- Carries a robot's last wrist drive through the forearm, inside another shaft with a 23 mm bore.
- Datum: rear end, distances forward.
- Rear: bearing 20 x 32 x 7 at 0.5 to 7.5; gear hub at 7.5 to 27, keyed; bearing 20 x 42 x 12 at 27 to 39. All have 20 mm bores and must sit without play.
- Front: a gear hub, bore 20.01 with a 6 mm keyway, covers the shaft from 952 to its end at about 1,076. The hub's mouth has a 2 mm chamfer. The wrist is pushed on blind, and the shaft's end may sag 3 mm.
- Nothing supports it in between.
- Peak torque 26.5 N m, both ways; up to 2,190 rpm.
- Yearly need: 1,500.

The shaft is long and slender, so whirling decides, not strength. A solid 20 mm bar over the free span of about 920 mm whirls near 2,800 rpm, above the 2,190 it runs at. The 23 mm bore round it leaves 1.5 mm a side, so there is little room for a thicker one. Torsion is only 26,500 / 1,571 = 17 MPa.

It is 42CrMo4 bar, cut to 1,076 mm and ground. The body is 19.95 mm, which slides into the front hub. Only the last 40 mm at the rear stand proud at 20.01 mm, where bearings and gear are pressed on.

Two keyseats, 3.5 mm deep, are milled in line. The rear one takes a key 14 long; the front one takes a key 25 long, because that hub has a sliding fit and the key alone carries the torque. Both ends have a 1.5 mm chamfer. With the 2 mm at the hub's mouth, it gathers an end that sags up to 3.5 mm, against the 3 mm expected.

The part in build123d (millimetres):

```python
"""J6 shaft, along z: its rear end, the brief's datum, lies at z = -5, and its front end at z = -1081."""

import math
from collections import namedtuple
from build123d import *

FOREARM_LENGTH = 1260  # elbow to wrist centre
BEARING = {"6002": (15, 32, 9), "6004": (20, 42, 12), "6302": (15, 42, 13), "6804": (20, 32, 7), "6806": (30, 42, 7), "6906": (30, 47, 9), "6010": (50, 80, 16), "7210": (50, 90, 20),
           "6910": (50, 72, 12), "6912": (60, 85, 13), "25x52": (25, 52, 23), "40x80": (40, 80, 28), "60x110": (60, 110, 34)}  # bore, outside, width: ISO 15, and three spherical roller bearings
Key = namedtuple("Key", "w h length seat hub")  # DIN 6885 A: depths in shaft and hub
KEY_6 = Key(6, 6, 14, 3.5, 2.8)
KEY_6_LONG = KEY_6._replace(length=25)
TIGHT = 0.015


def polar(radius, angle, centre=(0, 0)):
    return centre[0] + radius * math.cos(math.radians(angle)), centre[1] + radius * math.sin(math.radians(angle))


def ring(radius, count, first=0):
    return [polar(radius, first + 360 * k / count) for k in range(count)]


def outline(points):
    """A polygon; a third number rounds that corner."""
    with BuildSketch() as sketch:
        with BuildLine():
            Polyline(*[p[:2] for p in points], close=True)
        make_face()
        for p in points:
            if len(p) > 2:
                fillet(sketch.vertices().sort_by_distance((*p[:2], 0))[0], p[2])
    return sketch.sketch


def turned(profile, frame=Location()):
    """A profile of (radius, height) turned about the frame's z."""
    with BuildPart() as part:
        revolve(Plane.XZ * outline(profile), Axis.Z)
    return part.part.moved(frame)


def tube(outer, inner, low, high, frame=Location()):
    return turned([(inner / 2, low), (outer / 2, low), (outer / 2, high), (inner / 2, high)], frame)


def key_frame(d, key, z):
    """The floor of a keyseat on the +x side of a shaft; its x runs along the shaft."""
    return Location(Plane((d / 2 - key.seat, 0, z), (0, 0, 1), (1, 0, 0)))


def key_body(key, height):
    with BuildPart() as part:
        with BuildSketch():
            SlotOverall(key.length, key.w)
        extrude(amount=height)
    return part.part


Reducer = namedtuple("Reducer", "carrier body flange pilot low high top bore seals bolts screw output ways well dowels", defaults=((), 0, None))
J4_REDUCER = Reducer(150, 180, 216, 150, 37, 53, 60, 64, (136, 158), ring(99, 16, 11.25), 8, [(10, ring(56, 8, 22.5))], ring(43, 2), 96, (10, ring(56, 4, 45)))
FOREARM_FACE, MOTOR_FACE = -265, -129  # from the elbow, along the forearm; minus is toward the wrist
J4_FACE = 265  # the reducer's output face, from the wrist centre
TUBE_FRONT = J4_FACE + J4_REDUCER.high
J4_BEARING_Z = 9
WRIST_Z = -FOREARM_LENGTH - MOTOR_FACE  # the wrist centre
Shaft = namedtuple("Shaft", "d wall front back keys body seats over")  # body: its diameter between the seats (from, to), which are so much over for the bearings: k5
J4_FRONT_SEAT, J4_REAR_SEAT = WRIST_Z + TUBE_FRONT + J4_BEARING_Z, FOREARM_FACE - MOTOR_FACE - BEARING["6010"][2]
SHAFTS = {"J4": Shaft(50, 6, WRIST_Z + 290, -92, ((KEY_6_LONG, WRIST_Z + 306), (KEY_6, -114)), 49.95, ((J4_FRONT_SEAT - 1, J4_FRONT_SEAT + BEARING["6010"][2] + 1), (J4_REAR_SEAT - 1, -92)), TIGHT),
          "J5": Shaft(35, 6, WRIST_Z + 176, -48, ((KEY_6_LONG, WRIST_Z + 194), (KEY_6, -65)), 35, (), 0),
          "J6": Shaft(20, 0, WRIST_Z + 50, -5, ((KEY_6_LONG, WRIST_Z + 66), (KEY_6, -24)), 19.95, ((-45, -5),), 0.01)}
SHAFT_CHAMFER = 1.5


def shaft_steps(shaft):
    """Diameter, from, to."""
    levels = sorted({shaft.front, *(z for pair in shaft.seats for z in pair), shaft.back})
    return [(shaft.d + shaft.over if pair in shaft.seats else shaft.body, *pair) for pair in zip(levels, levels[1:])]


shaft = SHAFTS["J6"]

with BuildPart() as part:
    for d, low, high in shaft_steps(shaft):
        add(tube(d, shaft.wall and shaft.d - 2 * shaft.wall, low, high))
    chamfer([face.outer_wire().edge() for face in (part.faces().sort_by(Axis.Z)[k] for k in (0, -1))], SHAFT_CHAMFER)
    add([key_body(key, key.h).moved(key_frame(shaft.d, key, z)) for key, z in shaft.keys], mode=Mode.SUBTRACT)

result = part.part
```
